With this lever the operator pulls a saw's head down, using up to 190 N with the hand 510 mm from the feed shaft. All distances are along the lever from the shaft: a hub holds it in a 22 mm socket from 20 mm behind the shaft to about 50 mm in front, with a 6 mm cross pin at 25 mm, and a trigger grip with a 22.2 mm bore covers it from 455 to 515 mm, with an M4 screw at 483 mm. The lever swings up beside a sheet-metal hood, whose side lies 24 mm inboard of the socket's axis and whose top edge, 546 mm above the shaft, has a tab that reaches 64 mm outboard of that axis; the hand has to pass outside both. Coolant splashes it, and 150 are needed a year.

A straight lever would lead the hand into the hood's tab. So the tube is bent once, by 14° outward, 100 mm from the shaft. Level with the tab its axis is then about 110 mm outboard, some 45 mm past the tab's edge. The part inside the hub stays straight and slides into its socket.

The bend's radius is 66 mm, three times the tube's diameter, which keeps the tube from flattening.

Bending is greatest where the tube leaves the hub: 190 N × 460 mm = 87 N m. A 22 mm tube with a 4 mm wall has a section modulus of 874 mm³, so the stress is 100 MPa, less than a third of S355's yield. The hand sinks by about 3 mm.

The wall is also thick enough to be tapped M4 for the grip's screw. The hole for the hub's pin is drilled right through.

The model, in CadQuery:

```python
"""Feed lever."""

import math

import cadquery as cq

LEVER_WALL = 4
LEVER_D = 22
LEVER_SPAN = (-515, 20)
LEVER_BEND, LEVER_BEND_R, LEVER_SPLAY = -100, 66, 14  # bent outward, so that the hand clears hood and tab
LEVER_PIN, GRIP_END = -25, -455
GRIP_SCREW_X = GRIP_END - 28


def on_lever(x):
    """A place on the feed lever's axis, that far along it from the feed shaft."""
    splay = LEVER_SPLAY if x < LEVER_BEND else 0
    return cq.Location((LEVER_BEND, 0, 0), (0, splay, 0)) * cq.Location((x - LEVER_BEND, 0, 0))


def path_point(x):
    """The same place as a point in the XZ plane."""
    px, _, pz = on_lever(x).toTuple()[0]
    return px, pz


bend_length = LEVER_BEND_R * math.tan(math.radians(LEVER_SPLAY / 2))  # from the corner to either end of the arc
path = (
    cq.Workplane("XZ")
    .moveTo(*path_point(LEVER_SPAN[1]))
    .lineTo(*path_point(LEVER_BEND + bend_length))
    .tangentArcPoint(path_point(LEVER_BEND - bend_length), relative=False)
    .lineTo(*path_point(LEVER_SPAN[0]))
)

lever = (
    cq.Workplane("YZ", origin=(LEVER_SPAN[1], 0, 0))
    .circle(LEVER_D / 2)
    .circle(LEVER_D / 2 - LEVER_WALL)
    .sweep(path)
)
pin_hole = cq.Workplane("XY", origin=(LEVER_PIN, 0, 0)).circle(6 / 2).extrude(LEVER_D, both=True)
screw_hole = cq.Workplane(cq.Plane(on_lever(GRIP_SCREW_X))).circle(2).extrude(-LEVER_D)  # M4

result = lever.cut(pin_hole).cut(screw_hole)
```
